This frame anchors a guitar's strings through a turning camshaft. Datum: the flat top under the bridge end of the scale; x to treble, y toward the neck, z up.

- Stands on 4.5 mm maple backed by a 13 mm maple plate from y = -135 to 22; held by 4 x 25 countersunk wood screws.
- Camshaft axis y = -99, z = 15, in two bearings 16 mm across, flanges 18 x 1.1 mm against the outer faces at x = ±42.5.
- Roller axle, 5 x 85 mm, at y = -49.5, z = 13. Cams and rollers need |x| < 29 free.
- Compression spring, 20 mm outside and 15 mm inside, on a seat at (38.5,-74.5,2.5).
- A crank's stop screw presses toward +y on a face at (50.15,-85.5,5.5).
- Inside the spring, a 6 mm stem ends at z = 8.3. It must be stopped after the crank turns 7.5° down.
- String pull 470 N toward the neck. Visible; touched by sweaty hands.
- 400 a year.

Bearings, axle, spring seat and stop must keep their places relative to each other, so they belong in one piece. Aluminium 6061-T6 is milled from billet and polished.

The frame is a U, 8 mm thick, with its middle open for cams and rollers. Its cheeks are 13.5 mm wide and rise into rounded blocks. Over the bearings 2.5 mm of metal remains; 235 N on 16 x 3.9 mm of seat is only 4 MPa. Both seats are bored in line, 0.01 mm under the bearing's size for a light press.

A side lobe carries the spring in a cup 5.5 mm deep and ends in the stop's face. An 8 mm post in the cup rises to z = 4.85, where the stem meets it at 7.5°.

Four screws share the pull, about 118 N each in shear, and reach 17 mm into the wood. Inside corners at the blocks' feet have a 3.5 mm radius for the cutter.

The model, in FreeCAD:

```python
"""Vibrato frame."""

import FreeCAD as App
import Part
from FreeCAD import Vector
from math import cos, radians, sin, tan

FRAME_IN, FRAME_OUT, FRAME_ROUND, FOOT_ROUND = 29, 42.5, 1, 3.5
FRAME_T, ROLLER_Z, CAM_Z = 8, 13, 15
FRAME_SCREWS, OVAL_Y, OVAL = [(-35.7, -65.5), (32.7, -26.5), (-28.6, -119), (28.6, -119)], -126, (15.5, 4.5)
ROLLER_Y = -49.5
ROLLER_BLOCK = 8
AXLE_D = 5
CAM_Y = -99
CAM_BLOCK = 10.5
DIVE = 7.5
BEARING_D = 16
BEARING_PRESS = 0.01
PIVOT_X = 38.5
LEVER = 24.5
CRANK_TOP = 15
LUG_X = 54.5
LUG_Y = 13.5
SPRING_D = 20
SPRING_FLOOR = 2.5
DIVE_POST = 8
BUSH_FLANGE = (16, 1.6)
BUSH_RECESS = 1.3
HUB_STEM = 6
HUB_L = 22
HUB_Z = CRANK_TOP - BUSH_RECESS + BUSH_FLANGE[1]
DIVE_TOP = CAM_Z + (HUB_Z - HUB_L) * cos(radians(DIVE)) - (LEVER + HUB_STEM / 2 - 0.6) * sin(radians(DIVE))


def rounded(corners, origin=Vector(0, 0, 0), x_dir=Vector(1, 0, 0), y_dir=Vector(0, 1, 0)):
    """A closed outline from corners (x, y, radius)."""
    points = [origin + x_dir * x + y_dir * y for x, y, r in corners]
    bends = []
    for i, corner in enumerate(points):
        r = corners[i][2]
        back = (points[i - 1] - corner).normalize()
        ahead = (points[(i + 1) % len(points)] - corner).normalize()
        half = back.getAngle(ahead) / 2
        start, end = corner + back * (r / tan(half)), corner + ahead * (r / tan(half))
        middle = corner + (back + ahead).normalize() * (r / sin(half) - r)
        bends.append((start, middle, end))
    edges = []
    for i, (start, middle, end) in enumerate(bends):
        edges.append(Part.makeLine(bends[i - 1][2], start))
        if corners[i][2]:
            edges.append(Part.Arc(start, middle, end).toShape())
    return Part.Face(Part.Wire(edges))


def mirrored(corners):
    return [(-x, y, r) for x, y, r in corners[::-1]]


def frame_outline():
    tail, nose = [(FRAME_IN, -112, 4), (18, -118.5, 14)], ROLLER_Y + ROLLER_BLOCK
    frame = rounded([(-FRAME_OUT, nose, 1.5), (-FRAME_OUT, -114, 2), (0, -156, 46), (FRAME_OUT, -114, 2), (FRAME_OUT, -36, 10), (37.8, -19.5, 5.8),
                     (25.2, -21.3, 5.8), (FRAME_IN, -36, 10), *tail, (0, -113, 30), *mirrored(tail), (-FRAME_IN, nose, 1.5)])
    boss = SPRING_D / 2 + 2.8
    left, near, far = PIVOT_X - boss, CAM_Y + LUG_Y, CAM_Y + LEVER + boss
    seat = rounded([(left, near, 10.8), (LUG_X, near, 1.5), (LUG_X, far, 15.5), (left, far, 12.5)])  # spring seat and the stop's lug, under the crank
    height = Vector(0, 0, 30)
    outline = frame.extrude(height).fuse(seat.extrude(height)).removeSplitter()
    joints = []
    for edge in outline.Edges:
        a, b = edge.Vertexes[0].Point, edge.Vertexes[-1].Point
        upright = abs(a.z - b.z) > 1
        if upright and FRAME_IN - 0.1 < a.x < FRAME_OUT + 0.1 and near - 0.1 < a.y < far + 0.1:
            joints.append(edge)
    outline = outline.makeFillet(FOOT_ROUND, joints)
    oval = Part.Ellipse(Vector(0, OVAL_Y, 0), *OVAL).toShape()
    return outline.cut(Part.Face(Part.Wire([oval])).extrude(height))


def carved_frame():
    blocks = []
    for y, z, r in ((CAM_Y, CAM_Z, CAM_BLOCK), (ROLLER_Y, ROLLER_Z, ROLLER_BLOCK)):
        blocks += [(y - r, FRAME_T, FOOT_ROUND), (y - r, z + r, r - 0.1), (y + r, z + r, r - 0.1), (y + r, FRAME_T, FOOT_ROUND)]
    profile = [(0, 0, 0), (-150, 0, 0), (-150, FRAME_T, 0), *blocks, (0, FRAME_T, 0)]
    body = rounded(profile, Vector(-60, 0, 0), Vector(0, 1, 0), Vector(0, 0, 1)).extrude(Vector(120, 0, 0))
    body = body.common(frame_outline()).removeSplitter()
    walls = [e for f in body.Faces if f.BoundBox.ZMin < 0.1 for e in f.Edges]
    tops = [e for f in body.Faces if f.BoundBox.ZMin >= 0.1 for e in f.Edges]
    return body.makeFillet(FRAME_ROUND, [e for e in tops if any(e.isSame(w) for w in walls)])


spring = Vector(PIVOT_X, CAM_Y + LEVER, SPRING_FLOOR)
pocket = Part.makeCylinder(SPRING_D / 2 + 0.3, FRAME_T, spring)
post = Part.makeCylinder(DIVE_POST / 2, DIVE_TOP - SPRING_FLOOR, spring)
part = carved_frame().cut(pocket.cut(post))

for x, y in FRAME_SCREWS:
    part = part.cut(Part.makeCylinder(2.15, FRAME_T, Vector(x, y, 0)))
    part = part.cut(Part.makeCone(0, 4, 4, Vector(x, y, FRAME_T - 4)))

for d, y, z in ((BEARING_D - BEARING_PRESS, CAM_Y, CAM_Z), (AXLE_D + 0.1, ROLLER_Y, ROLLER_Z)):
    part = part.cut(Part.makeCylinder(d / 2, 120, Vector(-60, y, z), Vector(1, 0, 0)))

result = part
Part.show(result)
```
